- Holds one hub-motor wheel and slides up and down with it in a robot's suspension.
- Datum: the wheel's axis; y along the robot.
- Motor shaft: 17 mm, with two level flats 14 mm apart. It can be gripped from 29 to 63 mm inboard of the tyre's middle. A separate cap presses on the upper flat.
- Two upright guide posts at y = ±46 mm, 44 mm inboard of the tyre's middle. On each runs a ball bushing, 21 mm outside, with a 27 x 42 x 6 mm flange below. The flange's upper face is 26.5 mm under the axis; its M4 holes are 16 mm fore and aft of the post.
- A coil spring, 22 mm inside and 26 mm outside, stands round each post, 6.5 mm above the axis.
- Castors sweep from y = ±95 mm outward.
- Loads: 255 N upward at the tyre, 18 N m motor torque.
- 1,200 a year.

The two bushings must be parallel to each other and square to the shaft, or the wheel jams. So one block holds all three, and both bores are reamed in the same set-up that mills the shaft's slot. It is 6061-T6 flat bar, 30 x 136 x 33 mm.

The shaft's lower flat lies in a slot 17.1 mm wide and 13.5 mm deep. The upper flat stands 0.5 mm proud, so the cap bears on the shaft and not on the block. Two M6 screws at y = ±19 mm draw it down. Peak torque on a flat 9.6 mm wide pushes with about 18,000 / 6.4 = 2.8 kN; the screws clamp with some 18 kN.

The width leaves 4.5 mm of wall beside each bore, and a full seat for the spring. Four M4 threads from below hold the bushings' flanges.

The model, in CadQuery:

```python
"""Carrier. It hangs from z = 0, which is 6.5 mm above the wheel's axis. The shaft lies on its lower flat in the slot, and the cap draws down on the upper one."""

from math import radians, tan
import cadquery as cq

SHAFT_D = 17
SHAFT_FLATS = 14
CARRIER_W, CARRIER_L, CARRIER_H = 30, 136, 33
CAP_SCREW_Y = 19
CAP_GAP = 0.5
GUIDE_Y = 46
BUSH_D = 21
BUSH_HOLES = 16
BUSH_THREAD = (10, 14)


def tapped_hole(size, pitch, thread, depth):
    """Cutter for a blind thread that goes up from z = 0."""
    core = (size - pitch) / 2
    return (
        cq.Workplane("XZ")
        .polyline([
            (0, 0),
            (size / 2, 0),
            (size / 2, thread),
            (core, thread),
            (core, depth),
            (0, depth + core / tan(radians(59))),
        ])
        .close()
        .revolve(360, (0, 0), (0, 1))
    )


def bush_screws():
    return [(0, y + aside) for y in (-GUIDE_Y, GUIDE_Y) for aside in (-BUSH_HOLES, BUSH_HOLES)]


slot_depth = SHAFT_FLATS - CAP_GAP
slot = cq.Workplane("XY", origin=(0, 0, -slot_depth)).box(
    CARRIER_W, SHAFT_D + 0.1, slot_depth, centered=(True, True, False)
)

part = (
    cq.Workplane("XY", origin=(0, 0, -CARRIER_H))
    .box(CARRIER_W, CARRIER_L, CARRIER_H, centered=(True, True, False))
    .edges("|Z")
    .fillet(5)
    .faces(">Z")
    .workplane(origin=(0, 0, 0))
    .pushPoints([(0, -GUIDE_Y), (0, GUIDE_Y)])
    .hole(BUSH_D)
    .faces("<Z")
    .edges(cq.selectors.RadiusNthSelector(-1))
    .chamfer(0.5)
    .faces(">Z")
    .workplane(origin=(0, 0, 0))
    .pushPoints([(0, -CAP_SCREW_Y), (0, CAP_SCREW_Y)])
    .hole(6)
    .cut(slot)
)

bush_thread = tapped_hole(4, 0.7, *BUSH_THREAD)
for x, y in bush_screws():
    part = part.cut(bush_thread.translate((x, y, -CARRIER_H)))

result = part
```
